Inside a motor's hollow brass shaft, a nut has to turn with the shaft and drive a greased stainless screw along its axis. The screw is 4.76 mm across with a 3.2 mm root, right-hand, four starts, 10.16 mm lead, with 14.5° flanks. The shaft is 9 mm outside with a 6.2 mm bore, and has four windows at 90°, each 5.5 mm long and 2.4 wide with round ends; over one of them runs a keyway 1.6 mm wide with its floor 4.02 mm from the axis. Steel rings slide over the shaft later, their keys in the keyway, so nothing may stand proud. From the windows' centre, a rod's end comes as near as 6.9 mm in front, and at full stroke the screw's end stands 5.9 mm behind. Loads are 30 N in use, 40 N briefly and 133 N at worst, with 15 N sideways, at up to 600 rpm and 115 °C. Axial play should stay under 0.08 mm; 3,000 are needed yearly.

Moulding the nut in place spares a joint: PPS-GF40 fills the bore and the four windows, and the lugs carry both torque and thrust. PPS softens above some 90 °C, but with 40% glass it keeps over half its stiffness at 115 °C, enough for flanks that see 4.3 MPa at 133 N. A polished threaded core forms the thread and is screwed out afterwards.

The nut is 11 mm long, 5.5 each way from the windows, so it clears the rod and keeps the screw engaged at full stroke. Between its mouths about 9.2 mm of full thread gives some 31 mm² of flank: 30 N is 1 MPa.

Axial play is 0.06 mm. The groove's major diameter is 4.84 mm, only 0.04 a side over the screw, so the screw's crests take the side load and the flanks do not wedge. One lug stops 0.6 mm short of the surface and leaves its gate mark below the rings. Glass fibre can wear the screw, so the grease matters and life is to be tested.

The part in build123d (millimetres):

```python
"""Drive nut. Moulded into the shell's bore and its four slots, round a polished threaded core.

The shell is the hollow shaft. The nut's rear end lies on z = 0, the windows' centre at z = 5.5; the rod comes from +z, and the keyway is on +x.
"""

import math
from build123d import *

SHELL_D = 9
SHELL_BORE = 6.2
KEYWAY_W = 1.6
KEYWAY_FLOOR = 4.02
NUT_L = 11
LUG_W = 2.4
LUG_L = 5.5
GATE_SINK = 0.6  # one lug stops short, so its gate mark clears the steel rings
SCREW_D = 4.76
LEAD = 10.16
STARTS = 4
SCREW_ROOT = 3.2
FLANK = 14.5
BACKLASH = 0.06
NUT_BORE = 3.4
NUT_MAJOR = 4.84  # a centralising thread: the screw's crests bear here, so a side load doesn't wedge the flanks
NUT_MOUTH = 5.2
PITCH = LEAD / STARTS
PITCH_R = (SCREW_D + SCREW_ROOT) / 4
ON_FLOOR = (Align.CENTER, Align.CENTER, Align.MIN)
FROM_LEFT = (Align.MIN, Align.CENTER)


def tan(degrees):
    return math.tan(math.radians(degrees))


def half_section(*points):
    """The section of a turned shape, from (diameter, z) pairs."""
    return Plane.XZ * Face(Wire.make_polygon([(d / 2, z) for d, z in points]))


def rims(part, diameter, z):
    """The circular edges of that diameter at that height."""
    return [e for e in part.edges().filter_by(GeomType.CIRCLE) if abs(2 * e.radius - diameter) < 1e-3 and abs(e.arc_center.Z - z) < 1e-3]


def shell_section(play=0.0, key_play=0.0):
    with BuildSketch() as section:
        Circle(SHELL_D / 2 + play)
        with Locations((KEYWAY_FLOOR + play, 0)):
            Rectangle(SHELL_D, KEYWAY_W - 2 * key_play, align=FROM_LEFT, mode=Mode.SUBTRACT)
    return section.sketch


def lug_slots(z):
    """Two slots straight through the shell, crossing at that height."""
    with BuildPart() as slots:
        with BuildSketch(Plane.YZ.shift_origin((0, 0, z)), Plane.XZ.shift_origin((0, 0, z))):
            SlotOverall(LUG_L, LUG_W, rotation=90)
        extrude(amount=SHELL_D, both=True)
    return slots.part


def thread_width(radius, way):
    """Along the axis at that radius: the screw's groove (1), or the nut's, with its backlash (-1)."""
    return PITCH / 2 + way * 2 * (radius - PITCH_R) * tan(FLANK) + (BACKLASH if way < 0 else 0)


def thread_grooves(r0, r1, way, length):
    """Each turn of each start's groove; the first start passes +x at z = 0."""
    section = half_section(*[(2 * r, side * thread_width(r, way) / 2) for r, side in ((r0, -1), (r1, -1), (r1, 1), (r0, 1))])
    turn = Solid.sweep(section, Wire([Edge.make_helix(LEAD, LEAD, PITCH_R)]), is_frenet=True)
    return [[Pos(0, 0, k * LEAD) * Rot(0, 0, start * 360 / STARTS) * turn for start in range(STARTS)] for k in range(-1, math.ceil(length / LEAD + 0.1))]


def nut_blank():
    with BuildPart() as blank:
        add(lug_slots(NUT_L / 2))
        extrude(shell_section(), amount=NUT_L, mode=Mode.INTERSECT)
        Cylinder(SHELL_BORE / 2, NUT_L, align=ON_FLOOR)
        with Locations((-SHELL_D / 2, 0, 0)):
            Box(2 * GATE_SINK, SHELL_D, NUT_L, align=ON_FLOOR, mode=Mode.SUBTRACT)
    return blank.part


with BuildPart() as nut:
    add(nut_blank())
    Hole(NUT_BORE / 2)
    chamfer(rims(nut, NUT_BORE, 0) + rims(nut, NUT_BORE, NUT_L), (NUT_MOUTH - NUT_BORE) / 2)
    for turn in thread_grooves(NUT_BORE / 2 - 0.1, NUT_MAJOR / 2, -1, NUT_L):
        add(turn, mode=Mode.SUBTRACT)

result = nut.part
```
